The cap closes the gear room under each arm of a toy quadcopter and is one of its four feet. Datum: pod centre, floor z = 0, x outward along the arm.
- Shell ring above: 26.6 mm outside, lower edge at z 14.5, bore 25.8 mm.
- Two sockets in the shell, 3.65 mm wide, from z 16.3 to 17.6, at radius 10 mm and ±128° from x.
- Screws, 1.7 x 8 mm with 3.2 mm heads, go up through those sockets and find thread from z 18.5 to 23.
- Keep clear of the gear (16.6 mm across, x = 3, z 3.4 to 5.4), the pinion (3.75 mm, x = -6.6, down to z 1.9) and the motor sleeve (9.3 mm, x = -6.6, down to z 5.9).

It takes landings and 1 m falls of a 106 g craft onto one foot. 400,000 a year.

A foot that lands on hard floors should give rather than crack, so the cap is moulded in polypropylene. The wall is 0.7 mm at the floor and about 0.9 mm at the rim, and a 5 mm outside radius spreads a landing. That radius still leaves about 0.6 mm beside the gear.

A spigot 0.8 mm high enters the shell's bore with 0.1 mm play. Two 3.45 mm posts go on into the sockets, so the cap can only sit at the right angle.

The screws lie in 3.8 mm wells, whose floors at z 14.4 leave 3.9 mm of an 8 mm screw in the thread. The wells widen toward their mouths, so the pins that form them draw straight out. A 0.2 mm step at z 9 makes a line round the cap.

CAD program (FreeCAD, mm):

```python
"""Pod cap."""

import math
import FreeCAD as App
import Part
from FreeCAD import Vector

WALL, DRAFT, FINE_DRAFT = 0.9, 1, 0.6
CLEAR = 1.9
WELL_D = 3.8
BOSS_D = 3.5
LIP_T = 0.5
LIP_H = 0.8
RING_R, RING_Z, CAP_CORNER, CAP_WALL = 13.3, 14.5, 5, 0.7
CAP_STEP_Z, CAP_STEP, CAP_SEAM = 9, 0.2, 0.3  # the line round the cap, and the chamfer of its seam
LEDGE_Z = 18.5  # seat of the motor holder
CAP_SCREW_R, CAP_SCREW_ANGLE, CAP_WELL_DRAFT, CAP_SCREW_Z = 10, 128, 1.5, 14.4  # about the pod's centre
CAP_SCREWS = [(CAP_SCREW_R * math.cos(math.radians(CAP_SCREW_ANGLE)), s * CAP_SCREW_R * math.sin(math.radians(CAP_SCREW_ANGLE))) for s in (1, -1)]


def post(d, tip, root, at=(0, 0), draft=DRAFT):
    """A drafted boss or core pin, d across at its tip, which widens toward its root."""
    x, y = at
    height = abs(root - tip)
    way = Vector(0, 0, math.copysign(1, root - tip))
    return Part.makeCone(d / 2, d / 2 + height * math.tan(math.radians(draft)), height, Vector(x, y, tip), way)


def bore(d, mouth, floor, at, lead):
    """A straight hole from its mouth to its floor, with a lead-in."""
    x, y = at
    way = math.copysign(1, floor - mouth)
    points = [(0, mouth), (d / 2 + lead, mouth), (d / 2, mouth + way * lead), (d / 2, floor), (0, floor), (0, mouth)]
    outline = Part.makePolygon([Vector(r, 0, z) for r, z in points])
    hole = Part.Face(outline).revolve(Vector(0, 0, 0), Vector(0, 0, 1), 360)
    return hole.translated(Vector(x, y, 0))


def pad(length, width, tip, root, at=(0, 0), turn=0, draft=DRAFT):
    """A drafted rib, length x width at its tip, which widens toward its root."""
    grow = abs(root - tip) * math.tan(math.radians(draft))
    sections = []
    for z, g in ((root, grow), (tip, 0)):
        a, b = length / 2 + g, width / 2 + g
        sections.append(Part.makePolygon([Vector(-a, -b, z), Vector(a, -b, z), Vector(a, b, z), Vector(-a, b, z), Vector(-a, -b, z)]))
    feature = Part.makeLoft(sections, True, True)
    feature.Placement = App.Placement(Vector(at[0], at[1], 0), App.Rotation(Vector(0, 0, 1), turn))
    return feature


def cap_web(width, tip, root, x, y):
    """It joins a cap screw's boss to the pod's wall."""
    return pad(3, width, tip, root, (x * 1.2, y * 1.2), math.degrees(math.atan2(y, x)), FINE_DRAFT)


def cap_radius(z):
    return RING_R - (RING_Z - z) * math.tan(math.radians(DRAFT)) - CAP_STEP * (z < CAP_STEP_Z)


def cap_inside(inset, top):
    """What lies inside the cap's skin, moved in by inset."""
    inside = post(2 * (cap_radius(0) - inset), inset, top)
    return inside.makeFillet(CAP_CORNER - inset, [e for e in inside.Edges if e.CenterOfMass.z < inset + 0.01])


def rounded(before, corner, after, radius):
    """Start, middle and end of the arc that rounds a corner of a profile."""
    a = (before - corner).normalize()
    b = (after - corner).normalize()
    half = a.getAngle(b) / 2
    middle_way = (a + b).normalize()
    reach = radius / math.tan(half)
    return corner + a * reach, corner + middle_way * (radius / math.sin(half) - radius), corner + b * reach


post_top, lip_top = LEDGE_Z - WALL, RING_Z + LIP_H
p = [Vector(r, 0, z) for r, z in [
    (0, 0), (cap_radius(0), 0), (cap_radius(CAP_STEP_Z) - CAP_STEP, CAP_STEP_Z), (cap_radius(CAP_STEP_Z), CAP_STEP_Z), (RING_R, RING_Z - CAP_SEAM), (RING_R - CAP_SEAM, RING_Z),
    (RING_R - LIP_T, RING_Z), (RING_R - LIP_T, lip_top), (RING_R - WALL, lip_top), (cap_radius(0) - CAP_WALL, CAP_WALL), (0, CAP_WALL)]]
outer = rounded(p[0], p[1], p[2], CAP_CORNER)
inner = rounded(p[8], p[9], p[10], CAP_CORNER - CAP_WALL)
wall = Part.Wire([
    Part.Arc(*outer).toShape(),
    *Part.makePolygon([outer[2], *p[2:9], inner[0]]).Edges,
    Part.Arc(*inner).toShape(),
    *Part.makePolygon([inner[2], p[10], p[0], outer[0]]).Edges,
])
cap = Part.Face(wall).revolve(Vector(0, 0, 0), Vector(0, 0, 1), 360)

for x, y in CAP_SCREWS:  # screw wells, which widen toward their mouths; their posts enter the shell's sockets
    web = cap_web(WELL_D, lip_top - 0.1, 0, x, y)
    boss = post(WELL_D + 2 * CAP_WALL, lip_top - 0.05, 0, (x, y), CAP_WELL_DRAFT).fuse(web).fuse(post(BOSS_D - 0.05, post_top, RING_Z, (x, y)))
    cap = cap.fuse(boss.common(cap_inside(CAP_WALL / 2, post_top + 1))).removeSplitter()
    cap = cap.cut(post(WELL_D, CAP_SCREW_Z, -1, (x, y), CAP_WELL_DRAFT))
    cap = cap.cut(bore(CLEAR, CAP_SCREW_Z, post_top, (x, y), 0.15))

result = cap.removeSplitter()
Part.show(result)
```
